The top cover of a pallet wrapper carries its controls and a tray, and lifts off by hand before the mast is folded. Lengths run forward from the mast's front face, heights from the floor.

- The body below is about 600 wide. Its rim runs 2 below an arc through (-230, 720), (200, 688) and (720, 584).
- Four ball studs stand on the rim, 284 to each side, at -90 and 210. Their rubber sockets need a 12 hole in a 4 mm wall and hold the cover 2 off the rim.
- Mast and pivot screws take up 115 to each side, and 3 forward.
- Electrics reach 675 high up to 50 ahead of the mast, 665 from there, and 620 from 160 on. Within 40 of the mast, its cables and dampers reach 706.
- Left shoulder, tilted to the operator: a stop button (22), six buttons (16) and three 22 mm units, with nuts behind.
- A tray pocket, 186 by 396 and up to 92 deep, hangs in the top.
- A cable harness, 10 thick, runs from the body to the controls. A P-clip under the cover grips it, with an M5 screw 147 to the left, at 335.

It is knocked, leaned on and set down on floors. 400 a year.

At 400 a year a shape this large suits rotational moulding, which needs only a simple mould and can make a closed hollow part. I use that: the hood has a lower skin as well as an upper one, and so stays stiff with 4 mm of HDPE. The stud sockets want that wall too.

- The lower skin follows the body's rim, and passes 2 over the mast's cables just ahead of the notch. That is too little: a moulding of this size can be out by more, and would then rub on them. Before the mould is made, the skin must be raised by 6 over the cables, which leaves 8; the model below still has only the 2. A flat of about 180 by 270 stands out of it, so that the hood sits steadily on a floor.
- The rear notch is 240 wide at the top and 248 at the bottom. It clears the pivot screws by at least 5 on each side and the mast's front by at least 5. Its sides lean out by 1.5 degrees toward the bottom, because the hood would shrink tight onto the mould if they were upright. Its rims need a radius of 3, as sharp edges would fill badly. The model leaves them sharp, since the facet's ridge crosses the left one at too flat an angle to round it there. So I ask the mould maker to run a radius of 3 along all of them.
- The left shoulder is a flat facet, tilted by 34 degrees, with all the control holes. Under it, an opening in the lower skin lets a hand reach the nuts.
- The top has an opening of 198 by 404 for the tray.

Openings and holes are cut after moulding.

The part in build123d (millimetres):

```python
"""Hood. x is to the right, y starts 70 behind the mast's front face, and z starts at the floor.
The finished part is turned by 8 degrees about x, so that its foot lies level."""

import functools
import math
from build123d import *

BODY_HALF, BODY_REAR, BODY_CORNER = 318, -122, 48
BODY_STRAIGHT, BODY_SIDE_R, BODY_SIDE_TURN = 300, 620, 31  # the side runs straight, curves in, and meets the nose's arc
BODY_WALL = 4
SEAM_EDGE = 6
NOSE_HALF = 120
SEAM = [(-160, 720), (270, 688), (790, 584)]  # arc on which the hood lies
HOOD_PINS, SOCKET_HOLE = [(s * 284, y) for y in (-20, 280) for s in (1, -1)], 12  # ball studs that snap into the hood's sockets
HOOD_ROWS = [(560, 8, 8), (900, 0, 34)]
HOOD_SHOULDER, HOOD_NOTCH, HOOD_NOTCH_Y = 16, 120, 78
NOTCH_DRAFT = 1.5  # the notch widens toward the bottom, so that the hood comes off the mould; the mould maker rounds its rims by 3
CROWN_Y, CROWN_Z, CROWN_R, CROWN_FLAT, CROWN_ACROSS = -60, 868, 1400, 116, 420
FACET_AT, FACET_TILT, FACET_DIP = (-225, 300, 772), 34, 4  # the control facet on the left shoulder
HOOD_DIP, TRAY_OPENING = 8, [(99, -22, 22), (99, 382, 22)]  # the hood's own z stands square to the seam
HOOD_FOOT, HOOD_FOOT_Z, HOOD_FOOT_DRAFT = [(90, 70, 40), (90, 340, 40)], 692, 25  # the flat on which the hood is set down
HOOD_OPENING = [(-60, -184, 20), (40, -184, 20), (40, 70, 20), (-60, 70, 20)]  # seen square to the facet
PANEL_AT = (10, -190)
STOP_BUTTON_AT = (0, 0)
BUTTONS, KEY_AT, GAUGE_AT, DISPLAY_AT = [(x, y) for x in (-22, 22) for y in (-38, 0, 38)], (0, -86), (-22, 86), (22, 86)
BUTTON_HOLE, SWITCH_HOLE = 16.5, 22.5
HARNESS_CLIP_AT = (-147, 405)  # the screw of the P-clip that grips the harness under the hood


def polar(r, angle, at=(0, 0)):
    return at[0] + r * math.cos(math.radians(angle)), at[1] + r * math.sin(math.radians(angle))


def mirrored(half):
    """A whole outline from its right half."""
    return [*half, *[(-p[0], *p[1:]) for p in half[::-1] if p[0]]]


def rounded_path(corners, closed=True):
    """Lines through corners (x, y) or (x, y, radius), with those radii."""
    points, edges, marks = [Vector(c[0], c[1]) for c in corners], [], []
    for k, (p, c) in enumerate(zip(points, corners)):
        if len(c) < 3 or not c[2]:
            marks.append((p, None, p))
            continue
        a, b = (points[k - 1] - p).normalized(), (points[(k + 1) % len(points)] - p).normalized()
        half = math.acos(a.dot(b)) / 2
        marks.append((p + a * c[2] / math.tan(half), p + (a + b).normalized() * (c[2] / math.sin(half) - c[2]), p + b * c[2] / math.tan(half)))
    for k, (start, middle, end) in enumerate(marks):
        if middle is not None:
            edges.append(Edge.make_three_point_arc(start, middle, end))
        if (closed or k + 1 < len(marks)) and (marks[(k + 1) % len(marks)][0] - end).length > 1e-5:
            edges.append(Edge.make_line(end, marks[(k + 1) % len(marks)][0]))
    return Wire(edges)


def outline(corners):
    """The face inside corners (x, y) or (x, y, radius)."""
    face = Face(rounded_path(corners))
    return face if face.normal_at().Z > 0 else -face


def side(x):
    """A sketch plane with y and z at that x; it faces +x."""
    return Plane.YZ.offset(x)


def level(z):
    return Plane.XY.offset(z)


def prism(face, plane, amount):
    return Solid.extrude(plane * face, plane.z_dir * amount)


def bores(plane, places, d, depth, both=False):
    """Round holes from a plane, along its normal."""
    return [Solid.make_cylinder(d / 2, abs(depth) * (1 + both), Plane(plane.from_local_coords((*p, -abs(depth) if both else min(depth, 0))), plane.x_dir, plane.z_dir)) for p in places]


def plan(inset, nose=0):
    """The body's outline from above; nose: how far the front panel stands proud."""
    half, rear, corner, r = BODY_HALF - inset, BODY_REAR + inset, max(BODY_CORNER - inset, 10), BODY_SIDE_R - inset
    centre = (BODY_HALF - BODY_SIDE_R, BODY_STRAIGHT)
    meet = polar(r, BODY_SIDE_TURN, centre)
    tip_r = meet[0] / math.cos(math.radians(BODY_SIDE_TURN))
    tip = (0, meet[1] - tip_r * math.sin(math.radians(BODY_SIDE_TURN)))
    ramp = [math.degrees(math.acos(x / (tip_r + inset))) for x in (NOSE_HALF + 2 * nose, NOSE_HALF)] if nose else [80, 80]
    arcs = [((half - corner, rear), polar(corner, -45, (half - corner, rear + corner)), (half, rear + corner)), ((half, rear + corner), (half, BODY_STRAIGHT)),
            ((half, BODY_STRAIGHT), polar(r, BODY_SIDE_TURN / 2, centre), meet)]
    if nose:
        arcs += [(meet, polar(tip_r, 45, tip), polar(tip_r, ramp[0], tip)), (polar(tip_r, ramp[0], tip), polar(tip_r + nose, ramp[1], tip))]
    last = arcs[-1][-1]
    arcs += [(last, polar(tip_r + nose, 90, tip), (-last[0], last[1])), *[[(-x, y) for x, y in a[::-1]] for a in arcs[::-1]], ((corner - half, rear), (half - corner, rear))]
    return Wire([Edge.make_three_point_arc(*a) if len(a) == 3 else Edge.make_line(*a) for a in arcs])


def lofted(bands, inset, nose=0):
    """A solid through bands of rows; each band is smooth, and they meet in creases."""
    rings = [[Pos(0, 0, z) * Rot(-tilt, 0, 0) * plan(back + inset, nose) for z, tilt, back in rows] for rows in bands]
    walls = [f for band in rings for f in Shell.make_loft(band).faces()]
    return Solid(Shell([Face(rings[0][0]), *walls, Face(rings[-1][-1])])).fix()


def under_seam(lift):
    """All that lies under the hood's seam, raised by lift."""
    arc = Edge.make_three_point_arc(*SEAM)
    centre, r = arc.arc_center, arc.radius + lift
    ends = [(y, centre.Y + math.sqrt(r * r - (y - centre.X) ** 2)) for y, _ in SEAM]
    rim = Wire([Edge.make_three_point_arc(*ends), *Wire.make_polygon([ends[2], (ends[2][0], 0), (ends[0][0], 0), ends[0]], close=False).edges()])
    return prism(Face(rim), side(-400), 800)


def crown(lift):
    """All that lies under the hood's crown, raised by lift."""
    r, top = CROWN_ACROSS + lift, CROWN_R + lift
    out = math.tan(math.radians(20)) * r
    brow = polar(300, -40, (CROWN_FLAT + out, top))
    section = outline(mirrored([(CROWN_FLAT + out, top, r), brow, (brow[0], 800)]))
    return Pos(0, CROWN_Y, CROWN_Z - CROWN_R) * Rot(10, 0, 0) * Solid.revolve(Plane.XZ * section, 60, Axis((0, 0, 0), (-1, 0, 0)))


HOOD = Rot(-HOOD_DIP, 0, 0)
FACET = Plane(Pos(FACET_AT) * Rot(-FACET_DIP, 0, 0) * Rot(0, -FACET_TILT, 0))


@functools.cache
def hood_form(wall):
    with BuildPart() as form:
        add(lofted([HOOD_ROWS], wall))
        add(crown(-wall), mode=Mode.INTERSECT)
        split(bisect_by=FACET.offset(-wall), keep=Keep.BOTTOM)
        tops = [f for f in form.faces() if f.normal_at().Z > 0.6]
        fillet([e for f in tops for e in f.edges() if sum(e in g.edges() for g in tops) == 1], HOOD_SHOULDER - wall)
        add(under_seam(wall), mode=Mode.SUBTRACT)
        fillet(form.faces().sort_by_distance((0, 300, 600))[0].edges(), SEAM_EDGE - wall)
        notch = mirrored([(HOOD_NOTCH, -200, 8), (HOOD_NOTCH, HOOD_NOTCH_Y, 8)])  # at its top, 270 over the plane from which it's cut
        add(drafted(notch, level(600), 270, NOTCH_DRAFT, -wall - 270 * math.tan(math.radians(NOTCH_DRAFT))), mode=Mode.SUBTRACT)
        foot = drafted(mirrored(HOOD_FOOT), level(HOOD_FOOT_Z + wall), 40, -HOOD_FOOT_DRAFT, wall * math.tan(math.radians(45 - HOOD_FOOT_DRAFT / 2)))
        add(HOOD * foot.fillet(10 - wall, foot.faces().sort_by(Axis.Z)[0].edges()))
        if wall:
            cheeks = form.faces().filter_by(lambda f: abs(f.normal_at().Z) < 0.03 and abs(f.center().X) < HOOD_NOTCH + 2 * wall and f.center().Y < HOOD_NOTCH_Y + 2 * wall)
            fillet([e for f in cheeks for e in f.edges() if sum(e in g.edges() for g in cheeks) == 1], 1.5)
    return form.part


def seam_at(x, y):
    """The plane that touches the hood's side of the seam over x, y."""
    arc = Edge.make_three_point_arc(*SEAM)
    up = math.sqrt(arc.radius ** 2 - (y - arc.arc_center.X) ** 2)
    return Plane(origin=(x, y, arc.arc_center.Y + up), z_dir=(0, y - arc.arc_center.X, up))


def drafted(corners, plane, height, draft, inset=0):
    """A solid that rises from an outline on a plane and leans in by draft."""
    rims = [inside(corners, inset + h * math.tan(math.radians(draft))) for h in (0, height)]
    return Solid.make_loft([plane * rounded_path(rims[0]), plane.offset(height) * rounded_path(rims[1])], ruled=True)


def inside(corners, by):
    """Corners (x, y, radius) of an outline, moved in."""
    points = [Vector(c[0], c[1]) for c in corners]
    ways = [(b - a).normalized() for a, b in zip(points, points[1:] + points[:1])]
    pairs, hand = list(zip(ways[-1:] + ways, ways)), math.copysign(1, sum(a.cross(b).Z for a, b in zip(points, points[1:] + points[:1])))
    moved = [p + Vector(-(a + b).Y, (a + b).X) * hand * by / (1 + a.dot(b)) for p, (a, b) in zip(points, pairs)]
    return [(p.X, p.Y, c[2] - by * math.copysign(1, hand * a.cross(b).Z)) for p, c, (a, b) in zip(moved, corners, pairs)]


CLIP_SEAT = Plane(origin=seam_at(*HARNESS_CLIP_AT).origin, x_dir=(-1, 0, 0), z_dir=-seam_at(*HARNESS_CLIP_AT).z_dir)
PANEL = Plane(FACET.location * Pos(*PANEL_AT))

own = HOOD.inverse()
with BuildPart() as hood:
    add(own * hood_form(0))
    add(own * hood_form(BODY_WALL), mode=Mode.SUBTRACT)
    add(own * (prism(outline(HOOD_OPENING), FACET, -450) & under_seam(2 * BODY_WALL)), mode=Mode.SUBTRACT)
    add(prism(outline(mirrored(TRAY_OPENING)), level(770), 130), mode=Mode.SUBTRACT)
    add([own * b for b in bores(PANEL, BUTTONS, BUTTON_HOLE, 8, both=True)], mode=Mode.SUBTRACT)
    add([own * b for b in bores(PANEL, [KEY_AT, GAUGE_AT, DISPLAY_AT], SWITCH_HOLE, 8, both=True) + bores(FACET, [STOP_BUTTON_AT], SWITCH_HOLE, 8, both=True)], mode=Mode.SUBTRACT)
    add([own * b for p in HOOD_PINS for b in bores(seam_at(*p), [(0, 0)], SOCKET_HOLE, 6, both=True)], mode=Mode.SUBTRACT)
    add([own * b for b in bores(CLIP_SEAT, [(0, 0)], 5.5, 6, both=True)], mode=Mode.SUBTRACT)

result = hood.part
```
